A folding drone arm must be held hard against its stop, without rattle, folded or open. A sprung bolt on the arm enters a notch in the fork. Design that bolt.

Distances count from the hinge axis, along the bolt.
- Notch: in a 9 mm aluminium plate, mouth at 28.5, floor at 16. Its working flank leans 6° and lies 2.8 off the bolt's axis at 21, where the tip normally rests. The other flank is 0.6 clear. Folded and open have a notch each, with their working flanks on opposite sides.
- Wear and fits may let the tip go 2.5 deeper.
- Housing: 10 mm bore, floor at 84. The spring behind the bolt is 9 mm across and 22 long when fitted.
- An M5 thumb screw at 51, square to the bolt and parallel to the notch's flanks, draws it back 8 mm and clamps it.
- Side force: 4.5 kN when someone leans on the arm.
- Washed daily. 1,200 a year.

At 6° the wedge locks itself: a side force on the flank can't drive the bolt back against friction, so a light spring is enough. The 4.5 kN bears on about 7 x 7 mm, or 90 MPa, and the tip slides there at every folding. That calls for a hard, stainless steel: 420, hardened to 48 HRC.

The bolt is turned, its two flats are milled, and it is ground to 9.94 mm after hardening. Its length of 41 fills the room between the tip at 21 and the spring at 62.

The tip is 5.6 wide and the flats run back 13 mm. Even with the bolt 2.5 mm deeper, the 3.25 mm radii at their heels stay just outside the notch's mouth, so flat always bears on flat. The M5 thread crosses the bolt 30 mm from the tip. The round rims at both ends have 0.5 mm chamfers. The tip's two straight edges, where the flats meet its end, are drawn sharp and would scrape the aluminium: they must be broken by 0.2 mm.

The model, in CadQuery:

```python
"""Lock bolt. It runs along z from its tip at 0, which rests 21 mm from the hinge axis."""

import math
import cadquery as cq

LOCK_D = 10
LOCK_TIP = 21
LOCK_LENGTH = 41
LOCK_KNOB_X = 51
WEDGE_TIP = 5.6
WEDGE_ANGLE = 6
WEDGE_LENGTH = 13
KNOB_THREAD = 5
SIDES = (-1, 1)


def wedge_half(reach):
    """Half the width of the bolt's wedge, so far from the hinge pin."""
    return WEDGE_TIP / 2 + (reach - LOCK_TIP) * math.tan(math.radians(WEDGE_ANGLE))


LOCK_BOLT_D = LOCK_D - 0.06


def wedge_flat(s):
    """What is cut from one side of the bolt's tip."""
    heel = wedge_half(LOCK_TIP + WEDGE_LENGTH)
    return (
        cq.Workplane("YZ", origin=(-LOCK_D, 0, 0))
        .polyline([(s * wedge_half(LOCK_TIP - 6), -6), (s * heel, WEDGE_LENGTH), (s * 12, WEDGE_LENGTH), (s * 12, -6)])
        .close()
        .extrude(2 * LOCK_D)
        .edges(cq.selectors.NearestToPointSelector((0, s * heel, WEDGE_LENGTH)))
        .fillet(3.25)
    )


bolt = (
    cq.Workplane("XY")
    .circle(LOCK_BOLT_D / 2)
    .extrude(LOCK_LENGTH)
    .edges("%CIRCLE")
    .chamfer(0.5)
)

knob_hole = (
    cq.Workplane("YZ", origin=(-LOCK_D / 2, 0, LOCK_KNOB_X - LOCK_TIP))
    .circle(KNOB_THREAD / 2)
    .extrude(LOCK_D)
)
bolt = bolt.cut(knob_hole)

for s in SIDES:
    bolt = bolt.cut(wedge_flat(s))

result = bolt
```
